An operator standing in front of a vertical injection moulding machine should be able to read its name on a plate, which is supplied blank and lettered later. The plate goes on the flat front face of the moving upper platen, where a field 450 mm wide and 86 mm high is free, and it travels up and down with the platen at up to 140 mm/s, close to where hands load the mould. It carries no load but meets dust and oily fingers, and 300 are needed a year.

With no load to carry, the plate only has to be flat, legible and safe to touch. It is laser-cut from 1 mm aluminium 6061-T6 sheet, which won't rust where the paint gets scratched, and 300 a year don't pay for a press tool.

At 286 x 60 mm it leaves 26 mm of the field's height and 164 mm of its width free. The edges are broken by 0.3 mm on both faces, all the way round, since hands pass close by. Square corners could still scratch a hand as the platen moves, so all four are rounded to a radius of 3 mm, which the laser cuts in the same pass. Black paint gives light lettering a dark ground.

There are no holes: the plate is glued over its whole back, so no screws can work loose as the platen starts and stops.

CAD program (build123d, mm):

```python
"""Name plate."""

from build123d import *

DEBURR = 0.3  # the edges of plates, panels and castings that are too large to tumble are broken by this much


def block(x, y, z, r=0, edge=0, mode=Mode.ADD):
    """A box between these bounds; r rounds its upright edges, edge breaks all of them."""
    with BuildPart(mode=Mode.PRIVATE) as box:
        with Locations((sum(x) / 2, sum(y) / 2, sum(z) / 2)):
            Box(*[abs(b - a) for a, b in (x, y, z)])
        if r:
            fillet(box.edges().filter_by(Axis.Z), r)
        if edge:
            chamfer(box.edges(), edge)
    add(box.part, mode=mode)


def both(half):
    return -half, half


def deburr(piece, t, edge):
    """Breaks the cut edges of a sheet of that thickness on both its faces, round holes apart."""
    def sharp(e):
        sides = [face.normal_at(e @ 0.5) for face in faces if e in face.edges()]
        return len(sides) == 2 and abs(sides[0].dot(sides[1])) < 0.1

    if edge:
        faces = piece.faces()
        chamfer([e for e in piece.edges() if not e.is_closed and abs(e.length - t) > 0.01 and sharp(e)], edge)


NAME_PLATE = (286, 1, 60)
CORNER_R = 3  # square corners could scratch a hand as the platen moves
edge = DEBURR

width, t, height = NAME_PLATE
with BuildPart() as sign:
    block(both(width / 2), both(t / 2), (0, height))
    fillet(sign.edges().filter_by(Axis.Y), CORNER_R)
    deburr(sign, t, edge)

result = sign.part
```
